Please design the crank that moves an outer pole of our three-pole circuit breaker. Two cranks stand side by side on the main shaft, with the pole's insulating link between them.

The datum is the shaft's axis; angles run from straight back, upward positive.
- The shaft is 22 mm in diameter and turns 50° in about 30 ms.
- The link's pin, 7.95 mm, sits at 27 mm radius, at -75° open and -25° closed.
- The link is 8 mm thick. The pin's head and clip are 18.5 mm apart.
- A steel plate begins 15 mm behind the axis. Only the arms may pass it, through a window 24 mm wide that reaches from 43 mm below the axis to 7 mm above it.

With the contacts closed, their springs turn the contact cage back with about 78 N m. The link acts on it at 54 mm, so it carries 78 / 0.054 = 1.4 kN, shared by two cranks. Both outer poles need a pair: 16,000 a year.

At 16,000 a year a flat crank repays a blanking tool, so it is stamped from 5 mm plate. S355 welds well, and the crank is welded to the shaft.

Two 5 mm plates with 8.4 mm between them fill 18.4 of the 18.5 mm on the pin, and leave the link 0.2 mm on each side. The pair passes the window with 2.8 mm to spare at each side. At the top an arm with straight flanks does not pass safely: with the contacts closed, its upper flank crosses the plate's front face 6.9 mm above the axis, only 0.1 mm under the window's edge. The M5 screws of the shaft's bearing blocks have 5.5 mm holes, so the shaft can sit 0.25 mm high and such arms then strike the plate. The flanks are therefore hollowed by 1.5 mm. The upper one crosses the plate's front face 5.2 mm above the axis, which leaves 1.8 mm, or 1.5 mm with the shaft at its highest. Both flanks are hollowed alike, so the crank can be welded on with either face outward.

The hub's radius is 14.5 mm. This leaves a 3.5 mm ring round the shaft for the weld, 3.2 mm where the hollows begin, and keeps the hub 0.5 mm in front of the plate. The arm tapers to a 9 mm radius at the eye, which gives 5 mm of steel round the 8 mm hole, and 4.8 mm where the hollows end. Each eye carries 0.7 kN, or 700 / (8 x 5) = 18 MPa under the pin.

Welding pulls the plates slightly, so the two eyes of a pair are reamed in line afterwards. Zinc plating follows, together with the shaft.

The part in CadQuery (millimetres):

```python
"""Pole crank."""

import math
import cadquery as cq


def polar(centre, radius, angle):
    return (centre[0] + radius * math.cos(math.radians(angle)), centre[1] + radius * math.sin(math.radians(angle)))


def heading(a, b):
    return math.degrees(math.atan2(b[1] - a[1], b[0] - a[0]))


HUB = (0, 0)
PLY_T = 5
MAIN_D = 22
CRANK_HUB = 14.5
POLE_CRANK = (27, -75)
CRANK_EYE = 9
ARM_HOLLOW = 1.5  # keeps the closed arm clear of the window's top


def limb(a, ra, b, rb, hollow):
    """Two circles and the flanks between them, hollowed by so much from their tangents."""
    way, spread = heading(a, b), math.degrees(math.acos((ra - rb) / math.dist(a, b)))
    heel = [polar(a, ra, way + t) for t in (spread, 180, -spread)]
    toe = [polar(b, rb, way + t) for t in (-spread, 0, spread)]
    middle = ((a[0] + b[0]) / 2, (a[1] + b[1]) / 2)
    waist = [polar(middle, (ra + rb) / 2 - hollow, way + t) for t in (-spread, spread)]
    return (
        cq.Workplane("YZ")
        .moveTo(*heel[0])
        .threePointArc(heel[1], heel[2])
        .threePointArc(waist[0], toe[0])
        .threePointArc(toe[1], toe[2])
        .threePointArc(waist[1], heel[0])
        .close()
    )


def crank(t, hub, bore, eye, hole, arm, hollow):
    """A flat piece, from x = 0 to t."""
    end = polar(HUB, *arm)
    return (
        limb(HUB, hub, end, eye, hollow)
        .moveTo(*HUB)
        .circle(bore / 2)
        .moveTo(*end)
        .circle(hole / 2)
        .extrude(t)
    )


result = crank(PLY_T, CRANK_HUB, MAIN_D, CRANK_EYE, 8, POLE_CRANK, ARM_HOLLOW)
```
